- Clamps a bearing on the hollow stainless shaft of a water swivel, and keeps the water's pressure from driving the joint apart.
- The shaft has an M80 × 1 thread. Datum: the bearing's outer face. The thread runs from 1.5 to 8.5 above it.
- The bearing's inner ring is 80 inside and about 86.4 outside. Its seal and outer ring turn against it and must not be touched.
- Room: a chamber 92 across and 9 high.
- Thrust is 4.9 kN at 12 bar, and twice that in the proof test.
- It comes off several times while the bearings' preload is set, and must still come undone years later. Water may seep past it.
- 200 a year.

Stainless on stainless seizes in a fine thread, and this nut has to come undone after years in seeping water. So it is brass, turned from tube.

It is 90 mm across and 8 mm high, which leaves 1 mm of room round it and above. A nose 86 mm across and 1 mm high bears on the inner ring alone and keeps the rest clear of the seal. Nose and thread are cut in one chucking, so the nut presses squarely and does not tilt the bearing.

About 6 mm of thread engages. Taking 0.6 of that length as metal in shear, the area is π × 80 × 6 × 0.6 = 900 mm². The proof test's 9.8 kN gives 11 MPa.

There is no room for flats, so four radial holes, 4 mm wide and 3 deep, take a pin spanner.

A plain nut could work loose while the swivel turns and shakes, and this one alone holds the preload and the water's thrust. So once the preload is set, both threads are degreased and the nut goes on for the last time with a drop of low-strength threadlocker at two opposite places. A full ring of it, or a stronger grade, could hold harder than the small spanner holes can bear. Whenever the nut has been off in later years, the old threadlocker is brushed out and two fresh drops go on.

CAD program (CadQuery, mm):

```python
"""Spigot nut. M80 x 1, with holes for a pin spanner; its nose bears on the inner ring alone."""

import cadquery as cq

B71816 = (80, 100, 10)
NUT_D = 90
NUT_H = 8
NUT_HOLE = (4, 3)
LEAD_IN = 0.5
EDGE = 0.5

FOUR = (45, 135, 225, 315)

# At the last fitting two drops of low-strength threadlocker lock the degreased thread; a pin spanner can still break them.
d, nose = B71816[0], 86
ring_nut = (
    cq.Workplane("XZ")
    .polyline([
        (d / 2, LEAD_IN),
        (d / 2 + LEAD_IN, 0),
        (nose / 2, 0),
        (nose / 2, 1),
        (NUT_D / 2 - EDGE, 1),
        (NUT_D / 2, 1 + EDGE),
        (NUT_D / 2, NUT_H - EDGE),
        (NUT_D / 2 - EDGE, NUT_H),
        (d / 2 + LEAD_IN, NUT_H),
        (d / 2, NUT_H - LEAD_IN),
    ])
    .close()
    .revolve(360, (0, 0, 0), (0, 1, 0))
)

hole_d, hole_depth = NUT_HOLE
hole = (
    cq.Workplane("YZ", origin=(NUT_D / 2, 0, NUT_H / 2 + 0.5))
    .circle(hole_d / 2)
    .extrude(-hole_depth)
)
for a in FOUR:
    ring_nut = ring_nut.cut(hole.rotate((0, 0, 0), (0, 0, 1), a))

result = ring_nut
```
